Eight of these sections link up inside a ten-section folding rule, so 4 million are made a year. Datum: mid-length, with pivots at +100 and -100 mm.

- Ten sections with 0.25 mm gaps must stack within 40 mm. Width limit: 20 mm.
- Upper face, +100: spring plate 29 x 9.5 mm, level with the face, over a backing spring (17 x 9.5 mm, arms 4.5 mm wide to 28.5 mm). Together 1.81 mm deep. A 6 x 0.4 mm rivet head with a 2.8 mm press-in neck sits flush opposite.
- Lower face, -100: catch plate 29 x 9.5 mm, middle 14.4 x 13.8 mm, 0.53 mm thick, 0.1 mm proud. Opposite, a 6 x 0.5 mm washer and 0.3 mm rivet tail sit flush. The rivet's 2.5 mm shank runs in the plate, clear of the wood.
- Each plate has four tangs, 5 x 0.5 mm, 2.3 mm deep, at ±12 and ±4.5 mm from its pivot.
- Moment: 0.9 N·m, either plane.
- Pitch error: 0.1 mm.
- Millimetre marks wherever the open rule leaves the faces in sight.

Pitch decides the rule's accuracy. At +100 the pressed-in rivet places the spring plate, but at -100 the shank clears the 2.7 mm hole and the ends of the seat place the catch plate. So that seat is routed and both pivot holes are drilled in one clamping, lower face up, and the scale is set from the seat and the +100 hole. The material is beech, grain lengthwise, painted and lacquered.

I choose 3.2 mm thickness. At 3.8 mm the stack would be 40.25 mm. The 16 mm width leaves a 0.95 mm lip beside the catch plate's seat, acceptable because that seat is only 0.45 mm deep.

The spring plate's pocket goes 1.83 mm deep. It is 9.8 mm wide and keeps 3.1 mm of wood on each side, which carries the bending past the 1.37 mm floor.

Tangs are gripped in 0.4 mm slits sawn along the grain. Pocket corners have a 1.5 mm radius for the router. Counterbores of 6.2 mm take the rivet's head, 0.4 mm deep, and the washer with its tail, 0.8 mm deep. Both ends are arcs of 24.5 mm about the pivots, leaving 8.5 mm of wood beyond the longer pocket.

The part in FreeCAD (millimetres):

```python
"""Inner slat. A spring plate's pocket at one end, a catch plate's on the other face of the other end."""

import FreeCAD as App
import Part
from FreeCAD import Vector
from math import radians, tan

PITCH = 200
WIDTH = 16
THICK = 3.2
OVERHANG = 24.5  # the ends are arcs about the pivots
PIVOT_X = PITCH // 2
SINK_D = 6.2  # counterbore for a rivet's head or washer
PIVOT_D, PIVOT_CHAMFER = 2.7, 0.15
TICK_LENGTHS = {100: WIDTH / 2, 10: 5.5, 5: 4.5, 1: 3.5}  # every so many mm: length from the edge
TICK_DEPTH, TICK_ANGLE = 0.1, 90
LAST_TICK = PIVOT_X + 23
CATCH_TICK = PIVOT_X + 16  # the last one on a catch plate's face
SPRING_TICK = PIVOT_X - 18  # and on a spring plate's, where the next slat covers the rest
STRIP = 0.5
PLATE_L = 29
LEAF_W = 9.5  # the leaf is the spring plate's flat part
TRACK_L, TRACK_W = 14.4, 13.8  # the catch plate's middle, on which the spring plate's catches ride
TANG_SPAN = LEAF_W
TANG_W = 5
TANG_DEPTH = 2.3
TANG_BEND = 0.75
TANG_X, TANG_Y = (PLATE_L - TANG_W) / 2, (TANG_SPAN - STRIP) / 2
PROUD = 0.1  # the catch plate stands above the bare wood, the spring plate is level with it
BACKING_L, ARM_W = 28.5, 4.5  # its middle is the leaf's
STUD_H = 0.75
POCKET_R, SEAT_PLAY = 1.5, 0.3
LACQUER, PLATE_PAINT = 0.02, 0.015  # the seats are deeper by these coats
COATED = STRIP + 2 * PLATE_PAINT
CATCH_DEPTH = COATED + LACQUER - PROUD
SHALLOW, DEEP = 0.75, 2 * COATED + STUD_H + LACQUER  # clear of the leaf's ends, and under the backing spring
SPRING_SEATS = [(PLATE_L + 3, LEAF_W + SEAT_PLAY, SHALLOW),  # length, width, depth
                (PLATE_L - 2 * TANG_W, LEAF_W + SEAT_PLAY, DEEP), (BACKING_L + 2, ARM_W + SEAT_PLAY, DEEP)]
CATCH_SEATS = [(PLATE_L, TANG_SPAN + 1, CATCH_DEPTH),  # fits the plate's ends
               (TRACK_L + SEAT_PLAY, TRACK_W + SEAT_PLAY, CATCH_DEPTH)]
SLIT_W, SAW_D = STRIP - 0.1, 10  # a sawn slit along the grain grips each tang on both faces
SLIT_L, SLIT_DEPTH = TANG_W - 2, TANG_DEPTH + 0.1  # the flat of its floor; the depth is from the plate's face
MOUTH_DEPTH = STRIP + TANG_BEND  # a vee leads the tang in and clears its bend
HEAD_H, CURL_H = 0.4, 0.3  # the head and the rolled tail lie flush in their counterbores
WASHER_T = 0.5
WASHER_SINK = WASHER_T + CURL_H

ORIGIN = Vector(0, 0, 0)
X_AXIS, Y_AXIS, Z_AXIS = Vector(1, 0, 0), Vector(0, 1, 0), Vector(0, 0, 1)


def tick_length(x):
    """How far the tick at x reaches in from the edge."""
    return next(length for every, length in TICK_LENGTHS.items() if x % every == 0)


def graduation(first, last, face):
    """The grooves of the upper (1) or the lower face (-1), from one millimetre to another."""
    half = TICK_DEPTH * tan(radians(TICK_ANGLE / 2))
    y, z = -WIDTH / 2, face * THICK / 2
    profile = Part.Face(Part.makePolygon([
        Vector(-half, y, z), Vector(0, y, z - face * TICK_DEPTH), Vector(half, y, z), Vector(-half, y, z)]))
    grooves = []
    for length in TICK_LENGTHS.values():
        groove = profile.extrude(Vector(0, length, 0))
        groove = groove.fuse(groove.mirror(ORIGIN, Y_AXIS)).removeSplitter()
        grooves += [s.translated(Vector(x, 0, 0))
                    for x in range(first, last + 1) if tick_length(x) == length for s in groove.Solids]
    return grooves


def slot(length, diameter, height):
    """A round-ended bar along X, centred on the origin."""
    r, z = diameter / 2, -height / 2
    x = length / 2 - r
    outline = Part.Wire([
        Part.LineSegment(Vector(-x, -r, z), Vector(x, -r, z)).toShape(),
        Part.Arc(Vector(x, -r, z), Vector(x + r, 0, z), Vector(x, r, z)).toShape(),
        Part.LineSegment(Vector(x, r, z), Vector(-x, r, z)).toShape(),
        Part.Arc(Vector(-x, r, z), Vector(-x - r, 0, z), Vector(-x, -r, z)).toShape(),
    ])
    return Part.Face(outline).extrude(Vector(0, 0, height))


def vee(mouth):
    """A tang's lead-in, its top centred on the origin: 45 degree sides and conical ends."""
    x, floor, depth = TANG_W / 2, SLIT_W / 4, mouth - SLIT_W / 4
    trough = Part.Face(Part.makePolygon([
        Vector(-x, -mouth, 0), Vector(-x, mouth, 0), Vector(-x, floor, -depth),
        Vector(-x, -floor, -depth), Vector(-x, -mouth, 0)])).extrude(Vector(TANG_W, 0, 0))
    end = Part.makeCone(floor, mouth, depth, Vector(x, 0, -depth), Z_AXIS, 180)
    end = end.rotated(Vector(x, 0, 0), Z_AXIS, -90)
    return trough.fuse([end, end.rotated(ORIGIN, Z_AXIS, 180)]).removeSplitter()


def plate_level(spring):
    """How far a plate's working face stands above the wood."""
    return 0 if spring else PROUD


def joint_recess(spring):
    """What a joint takes out of a slat: a plate's pocket from above, a counterbore from below.
    The rivet's head lies behind the spring plate, its washer behind the catch plate."""
    level, sink = plate_level(spring), HEAD_H if spring else WASHER_SINK
    recess = Part.makeCylinder(PIVOT_D / 2, THICK, Vector(0, 0, -THICK / 2))
    parts = []
    for length, width, depth in SPRING_SEATS if spring else CATCH_SEATS:
        seat = Part.makeBox(length, width, depth, Vector(-length / 2, -width / 2, THICK / 2 - depth))
        upright = [e for e in seat.Edges if e.BoundBox.ZLength > depth / 2]
        parts.append(seat.makeFillet(POCKET_R, upright))
    mouth = vee(MOUTH_DEPTH - level)
    slit = slot(SLIT_L + SAW_D, SAW_D, SLIT_W).rotated(ORIGIN, X_AXIS, 90)
    for y in (TANG_Y, -TANG_Y):
        for x in (TANG_X, -TANG_X):
            parts.append(mouth.translated(Vector(x, y, THICK / 2)))
            parts.append(slit.translated(Vector(x, y, THICK / 2 + level - SLIT_DEPTH + SAW_D / 2)))
    parts.append(Part.makeCylinder(SINK_D / 2, sink, Vector(0, 0, -THICK / 2)))
    if spring:
        parts.append(Part.makeCone(
            PIVOT_D / 2 + PIVOT_CHAMFER, PIVOT_D / 2, PIVOT_CHAMFER, Vector(0, 0, sink - THICK / 2)))
    for part in parts:
        recess = recess.fuse(part)
    return recess.removeSplitter().translated(Vector(PIVOT_X, 0, 0))


slat = slot(PITCH + 2 * OVERHANG, 2 * OVERHANG, THICK)
slat = slat.common(Part.makeBox(2 * PITCH, WIDTH, THICK, Vector(-PITCH, -WIDTH / 2, -THICK / 2)))
slat = slat.cut(joint_recess(spring=True))
slat = slat.cut(joint_recess(spring=False).rotated(ORIGIN, Y_AXIS, 180))
ticks = graduation(-LAST_TICK, SPRING_TICK, 1) + graduation(-CATCH_TICK, LAST_TICK, -1)

result = slat.cut(Part.makeCompound(ticks))
Part.show(result)
```
